A hydraulic hose connection passes through the side of a breaker box and is covered by a casting. This part carries the casting and frames the passage.
- It is welded into a window in a 19 mm structural steel plate. The window is cut to suit and may be up to 260 mm wide and 260 mm high. The casting's screw pattern is turned by 45 degrees to these two directions.
- The casting stands on three feet, 20 mm thick, each held by an M12 screw. They are 120 mm from the centre, at 90, 180 and 270 degrees. Screws enter 17 mm.
- A hydraulic stem with a 110 mm flange is fitted from outside, through the middle. A rubber noise cover then closes the gap round it, and is made for a 130 mm hole.
- There is no room for nuts behind.
- Rock knocks the casting; the whole box shakes.
- 300 a year.

The 19 mm side plate would hold the screws, but threads cut there would have to be placed on a large bent part. A separate small pad is easier to cut and tap. I make it from 25.4 mm S355, the same weldable steel as the side. That is over twice the screw's diameter, so the M12 threads go right through and the full 17 mm engages.

The outline is a 232 mm square with 40 mm corners, turned by 45 degrees to the screw pattern. The three screws then fall in its corners, where there is about 21 mm of steel outside each thread. A round pad with the same margin would be 295 mm across, too large for the window.

The 130 mm hole fits the noise cover and lets the stem's flange through with 10 mm to spare all round. The pad is plasma cut, drilled and tapped, and painted with the box.

CAD program (CadQuery, mm):

```python
"""Swivel pad."""

import cadquery as cq

PAD_W = 232
PAD_R = 40
PAD_T = 25.4
PAD_HOLE = 130
LUG_R = 120
LUG_TAP = 12
HOOD_TURN = -45

blank = (
    cq.Workplane("XY")
    .rect(PAD_W, PAD_W)
    .extrude(PAD_T)
    .edges("|Z")
    .fillet(PAD_R)
    .rotate((0, 0, 0), (0, 0, 1), -HOOD_TURN)
)

# threads stand at their major diameter
result = (
    blank.faces(">Z")
    .workplane(origin=(0, 0, PAD_T))
    .hole(PAD_HOLE)
    .polarArray(LUG_R, 90, 180, 3)
    .hole(LUG_TAP)
)
```
